Front door for a laser printer's argon chamber, 60 a year. It holds the filter window, and seals up to 70 mbar: 0.007 x 218 x 240 = 366 N.

Datum: centre of the 196 x 218 mm mouth, on the wall's face; x right, z up, in mm.
- Hinge: 5 mm pins at x -123.5, 16 out, in blocks 118 apart, with 1 mm washers.
- Seal: 6 mm sponge cord, 11 outside the mouth; door 2 off the wall.
- Glass: 180 x 210 x 6, corners rounded to radius 10, gaskets squeezed to 1.2 each side. Frame: 220 x 250, eight M5 screws at x 0, ±100 and z 0, ±115.
- Latch, in front: M5 threads at x 143, z -32 and -44. Its keeper, 35 x 22, comes through the door at x 143, z 21.
- Lock stud, behind: M8, x 132, z 106.
- Switch magnet: 10 x 3, free edge, 10 out, z 105.
- Recess: x -136 to 180, z ±134.

Window, seal, hinge and lock must all line up, so they are cut into one 20 mm plate of 6061. It is milled, and anodised black.

The plate measures 304.5 x 262 mm. At the hinge only a tongue 116 mm high remains, between the two blocks. The pin seats in its ends are reamed in line, 20 mm deep.

The glass lies in a pocket 8.4 mm deep: 6 mm of glass and two gaskets of 1.2 mm. Behind it a 160 x 190 mm opening leaves a ledge about 10 mm wide.

The seal groove is 2.3 mm deep. With the 2 mm gap, the 6 mm cord keeps 4.3 mm, a squeeze of 28%.

The stud's thread is blind, 17 mm deep, so the front stays closed there. The latch is screwed on from behind, with sunk heads. A 44 x 32 mm slot lets the keeper through.

Pressure bends the door between hinge and latch with about 14.4 N m. Above and below the window that gives 14,400 / (41 x 17.7² / 6) = 7 MPa.

The model, in CadQuery:

```python
"""Chamber door.

The origin is the cabinet's front left corner, on the floor: x right, y back, z up.
The brief's datum lies at x 188, y 28, z 674.
"""

import math
import cadquery as cq


def span(size, middle=0):
    return middle - size / 2, middle + size / 2


def grown(ends, by):
    return ends[0] - by, ends[1] + by


def mid(ends):
    return (ends[0] + ends[1]) / 2


def length_of(ends):
    return ends[1] - ends[0]


PITCH = {3: 0.5, 4: 0.7, 5: 0.8, 6: 1, 8: 1.25, 16: 2}
CLEARANCE = {3: 3.4, 4: 4.5, 5: 5.5, 6: 6.6, 8: 9}
CAP_HEAD = {3: 5.5, 4: 7, 5: 8.5, 6: 10, 8: 13}
PRESS = 0.02
AXIS_X = 188
MOUTH_X, MOUTH_Z = span(196, AXIS_X), (565, 783)
DOOR_X, DOOR_Y, DOOR_Z = (59.5, 364), (6, 26), (543, 805)
DOOR_MID = mid(DOOR_Z)
PIVOT = (64.5, 12)
HINGE_PIN = 5
HINGE_PIN_SEAT = 19
TONGUE_Z = span(116, DOOR_MID)
NOTCH_X = 74
PANE, FRAME, GLASS = (160, 190), (220, 250, 5), (180, 210, 6)
FRAME_BOLT, FRAME_BOLT_LENGTH = 5, 16
FRAME_BOLTS = [(AXIS_X + 100 * i, DOOR_MID + 115 * k) for i in (-1, 0, 1) for k in (-1, 0, 1) if i or k]
GASKET, GASKET_DEPTH = 6, 2.3  # silicone sponge cord, squeezed 28%
GASKET_PATH = (grown(MOUTH_X, 11), grown(MOUTH_Z, 11), 20)
LATCH_X = 331
KEEPER_SLOT = ((311, 355), (678, 710))
LATCH_BOLT = 5
LATCH_BOLTS = [(z, LATCH_X) for z in (630, 642)]
SWITCH_Z = (763.5, 795)
MAGNET_SEAT = 10.1
MAGNET_AT = (DOOR_X[1], mid(DOOR_Y) + 2, mid(SWITCH_Z))
STUD_AT = (320, DOOR_Y[1], 780)  # on the door's back; the bolt drops behind its head
STUD_THREAD = 8


def drill_tip(d, angle=118):
    """The height of the cone under a blind hole."""
    return d / 2 / math.tan(math.radians(angle / 2))


def rounded_block(x, y, z, r):
    """A block between the given ends, its edges along y rounded."""
    return (
        cq.Workplane("XZ", origin=(mid(x), y[0], mid(z)))
        .rect(length_of(x), length_of(z))
        .extrude(-length_of(y))
        .edges("|Y")
        .fillet(r)
    )


def window(size, y, r):
    return rounded_block(span(size[0], AXIS_X), y, span(size[1], DOOR_MID), r)


def loop_groove(y, u, v, r, width):
    """A seal groove along a rounded rectangle."""
    outer = rounded_block(grown(u, width / 2), y, grown(v, width / 2), r + width / 2)
    inner = rounded_block(grown(u, -width / 2), y, grown(v, -width / 2), r - width / 2)
    return outer.cut(inner)


(left, right), (low, high) = DOOR_X, DOOR_Z
front = cq.Workplane("XZ", origin=(0, DOOR_Y[0], 0))
back = cq.Workplane("ZX", origin=(0, DOOR_Y[1], 0))  # its coordinates are z, x

door = (
    cq.Workplane("XZ", origin=(0, DOOR_Y[0], 0))
    .polyline([(NOTCH_X, low), (right, low), (right, high), (NOTCH_X, high), (NOTCH_X, TONGUE_Z[1]),
               (left, TONGUE_Z[1]), (left, TONGUE_Z[0]), (NOTCH_X, TONGUE_Z[0])])
    .close()
    .extrude(-length_of(DOOR_Y))
)
door = door.edges("|Y").edges(">X").fillet(8)
door = (
    door.edges("|Y")
    .edges(cq.selectors.BoxSelector((NOTCH_X - 1, DOOR_Y[0], TONGUE_Z[0] - 1), (NOTCH_X + 1, DOOR_Y[1], TONGUE_Z[1] + 1)))
    .fillet(4.5)
)

door = (
    door.cut(window(PANE, DOOR_Y, 10))
    .cut(window((GLASS[0] + 1, GLASS[1] + 1), (DOOR_Y[0], DOOR_Y[0] + GLASS[2] + 2.4), 10))
    .cut(rounded_block(KEEPER_SLOT[0], DOOR_Y, KEEPER_SLOT[1], 4.5))
    .cut(loop_groove((DOOR_Y[1] - GASKET_DEPTH, DOOR_Y[1]), *GASKET_PATH, GASKET + 1))
)

# Hinge pin seats with a lead-in
pin_d, pin_depth, lead = HINGE_PIN - PRESS, HINGE_PIN_SEAT + 1, 0.5
pin_seat = (
    cq.Workplane("XZ", origin=(*PIVOT, TONGUE_Z[0]))
    .polyline([(0, 0), (pin_d / 2 + lead, 0), (pin_d / 2, lead), (pin_d / 2, pin_depth), (0, pin_depth + drill_tip(pin_d))])
    .close()
    .revolve(360, (0, 0, 0), (0, 1, 0))
)
door = door.cut(pin_seat).cut(pin_seat.mirror("XY", (0, 0, DOOR_MID)))

magnet_seat = (
    cq.Workplane("XY", origin=MAGNET_AT)
    .polyline([(0, 0), (0, MAGNET_SEAT / 2), (-3, MAGNET_SEAT / 2), (-3 - drill_tip(MAGNET_SEAT), 0)])
    .close()
    .revolve(360, (0, 0, 0), (1, 0, 0))
)
door = door.cut(magnet_seat)

door = door.copyWorkplane(back).pushPoints([(STUD_AT[2], STUD_AT[0])]).hole(STUD_THREAD, 17)

# The tapped holes are three pitches deeper than the screws reach
door = (
    door.copyWorkplane(front)
    .pushPoints(FRAME_BOLTS)
    .hole(FRAME_BOLT, math.ceil(FRAME_BOLT_LENGTH - FRAME[2] + 3 * PITCH[FRAME_BOLT]))
)

door = (
    door.copyWorkplane(back)
    .pushPoints(LATCH_BOLTS)
    .cboreHole(CLEARANCE[LATCH_BOLT], CAP_HEAD[LATCH_BOLT] + 1, 6)
)

result = door
```
